In our child's hand one slider pulls two fingers, and a small rocking bar shares the pull so that one finger can lag behind the other. Please draw the bar.

It rocks on a fixed 2 mm dowel, in a clevis 3.8 mm wide. The clevis has a flat floor 8 mm wide and 5.3 mm below the dowel's axis, and the bar should land on it after tilting 20 degrees. A single 0.5 mm braided cord serves both fingers: it comes down 7 mm to one side of the dowel, passes beneath the dowel and goes up 7 mm to the other side. It must not fall off when slack or wear on a corner. Each leg pulls up to 19 N, and the dowel takes the sum.

There are two bars in a hand, so 80 a year. They work damp and without oil.

The cord's path sets the form: a flat bar with a groove sunk in it, 1.2 mm wide, that goes down one end, under the dowel and up the other. The core inside the groove has 2.5 mm corners, so the cord bends gently, and a 1.2 mm wall closes each end so that a slack cord stays in.

At the top the groove's two mouths are rounded as well, for on sharp edges the cord would wear. When the bar tilts, the leg at its lower end bends over the core's edge by up to 20 degrees and presses on it with 2 × 19 × sin 10° = 6.6 N; near full tilt the other leg rubs on the edge of its end wall. So the core has its 2.5 mm corners at the top too, and the top of each end wall is rounded to 1 mm on both sides.

The bar is 3.2 thick, which leaves 0.3 mm on each side in the clevis. Its underside lies 3.6 below the axis. Tilted 20 degrees, it meets the edge of the 8 mm floor at (3.6 + 4 × sin 20°) / cos 20° = 5.3 mm, as asked.

PA12, powder-printed flat, gives the inner groove without any cutting; only the 2.2 mm pivot is reamed. At the pivot the bending is 19 × 7 = 133 N mm. With bore and groove taken off, the section has about 47 mm⁴ and 3.1 mm to its top edge, so it sees some 9 MPa. Nylon of this kind bears about 45.

CAD program (CadQuery, mm):

```python
"""Balance bar. One cord serves two fingers: it comes down through one end, runs in a groove under the pin, and goes up through the other."""

import cadquery as cq

DOWEL_FREE = 2.2
CORD_D = 0.5
BAR_ARM = 7
BAR_CORE = 2.5
BAR_RIM = 3.6
BAR_T = 3.2
BAR_GROOVE = 1.2
BAR_MOUTH = 1  # radius on the end walls, where the cord leaves the groove
stock = 0

core = 2 * BAR_ARM - CORD_D - 0.2
upright = (True, True, False)

bar = (
    cq.Workplane(origin=(0, 0, -BAR_RIM))
    .box(core + 4 * BAR_GROOVE, BAR_T, BAR_RIM + BAR_CORE, centered=upright)
    .edges("|Y")
    .fillet(1)
    .faces("<Y")
    .workplane(origin=(0, 0, 0))
    .hole(DOWEL_FREE - stock)
)

# above the bar the cut widens, and its inner corners round the end walls
mouth = cq.Workplane(origin=(0, 0, BAR_CORE)).box(
    core + 6 * BAR_GROOVE, BAR_GROOVE, BAR_RIM, centered=upright
)
inner_corners = cq.selectors.BoxSelector(
    (-core / 2 - 2 * BAR_GROOVE, -BAR_T, 0),
    (core / 2 + 2 * BAR_GROOVE, BAR_T, BAR_CORE + 1),
)
groove = (
    cq.Workplane()
    .box(core + 2 * BAR_GROOVE, BAR_GROOVE, 3 * BAR_RIM)
    .union(mouth)
    .edges("|Y")
    .edges(inner_corners)
    .fillet(BAR_MOUTH)
)

# the core is round at the top too; it ends just above the bar
round_core = (
    cq.Workplane(origin=(0, 0, -BAR_CORE))
    .box(core, BAR_GROOVE, 2 * BAR_CORE + 0.2, centered=upright)
    .edges("|Y")
    .fillet(BAR_CORE)
)

result = bar.cut(groove.cut(round_core))
```
